- Covers an open-topped electronics box on a field machine and keeps rain out (IPX3).
- The box is 310 x 185 mm outside. Datum: the middle of its rim.
- Sealing is by a flat foam strip on the rim, 5 mm thick when free, which seals when squeezed by about a third.
- Four M4 clinch nuts sit in the box's two 185 mm end walls, at y = ±60 mm, 9 mm below the rim.
- A deck tube passes 27 mm above the rim. The lid must lift straight up and then slide out beneath it, with the box left in place.
- Loads: only the foam's pressure and vibration.
- 100 are needed a year.

Water must not reach the foam directly, so the lid overhangs the rim on all four sides. I fold it as a shallow tray from 2 mm aluminium 5052, laser cut and powder coated. It measures 315 x 190 mm outside, which leaves 0.5 mm between its legs and the box all round.

Left open, the four corners would let rain in: at each one the folds leave a notch of 6 x 6 mm in the top, which runs down to 0.7 mm below the rim and would bare the foam's corner, and an open seam below it. So after coating I have notches and seams filled from outside with polyurethane sealant. Tape across their inside backs it until it has cured, and keeps it flush with the sheet there, so that the foam lies flat and the legs still clear the box.

The legs are 20 mm high. With the foam squeezed from 5 to 3.3 mm, they reach 14.7 mm below the rim. The lid's top then lies 5.3 mm above the rim, so 21.7 mm stay free under the deck tube, and the legs clear the rim with 7 mm to spare.

The screws go in from the ends, where a driver can reach, and not from above. Their holes lie 14.3 mm below the lid's top face: 2 mm of sheet, 3.3 mm of foam and the nuts' 9 mm. So the holes fix how far the foam is pressed, and nobody has to judge it. They are 4.5 mm wide for M4.

The model, in build123d:

```python
"""Control lid, drawn upside down: z = 0 is the outside of its top, 5.3 mm above the box's rim, and z runs down."""

from build123d import *

UP = (Align.CENTER, Align.CENTER, Align.MIN)
CUT = Mode.SUBTRACT
SIDES = (1, -1)  # of the middle, along y
CONTROL = (310, 185, 120)
CONTROL_T = 2
LID_LEG = 20
LID_GAP = 0.5
FOAM_SQUEEZED = 3.3
LID_SCREW_Y, LID_SCREW_DOWN = 60, 9


def on(origin, z=(0, 0, 1), x=None):
    """The place with that origin, z axis and x axis."""
    return Plane(origin=origin, x_dir=x, z_dir=z).location


def rounded(corners):
    """A sketch through corners (x, y) or (x, y, radius)."""
    with BuildSketch() as plan:
        with BuildLine():
            Polyline(*[c[:2] for c in corners], close=True)
        make_face()
        for c in corners:
            if len(c) > 2:
                fillet(plan.vertices().sort_by_distance((c[0], c[1], 0))[0], c[2])
    return plan.sketch


def mirrored(half):
    return half + [(-c[0], *c[1:]) for c in reversed(half)]


def channel(width, leg, t):
    """A bent U with its back's outside on y = 0 and its legs toward +y; inside radius t."""
    with BuildSketch() as section:
        add(rounded(mirrored([(width / 2, 0, 2 * t), (width / 2, leg), (width / 2 - t, leg), (width / 2 - t, t, t)])))
    return section.sketch


def drilled(blank, holes):
    """The blank with holes (mouth, direction, diameter, depth)."""
    with BuildPart() as part:
        add(blank)
        for mouth, way, d, depth in holes:
            with Locations(on(mouth, way)):
                Cylinder(d / 2, depth, align=UP, mode=CUT)
    return part.part


def folded_tray(length, width, height, t):
    """A floor on z = 0 with four walls folded up."""
    with BuildPart() as tray:
        with BuildSketch(Plane.YZ):
            add(channel(width, height, t))
        extrude(amount=length / 2 - 3 * t, both=True)
        with BuildSketch(Plane.XZ):
            add(channel(length, height, t))
        extrude(amount=width / 2 - 3 * t, both=True)
        with BuildSketch(Plane.XY.offset(3 * t)):
            with GridLocations(0, width - t, 1, 2):
                Rectangle(length - 2 * t - 1, t)
            with GridLocations(length - t, 0, 2, 1):
                Rectangle(t, width - 2 * t - 1)
        extrude(amount=height - 3 * t)
    return tray.part


length, width = (size + 2 * (CONTROL_T + LID_GAP) for size in CONTROL[:2])

# The corners' notches and seams are filled with sealant after coating, flush inside; drawn open
result = drilled(folded_tray(length, width, LID_LEG, CONTROL_T), [((-length / 2, k * LID_SCREW_Y, CONTROL_T + FOAM_SQUEEZED + LID_SCREW_DOWN), (1, 0, 0), 4.5, length) for k in SIDES])
```
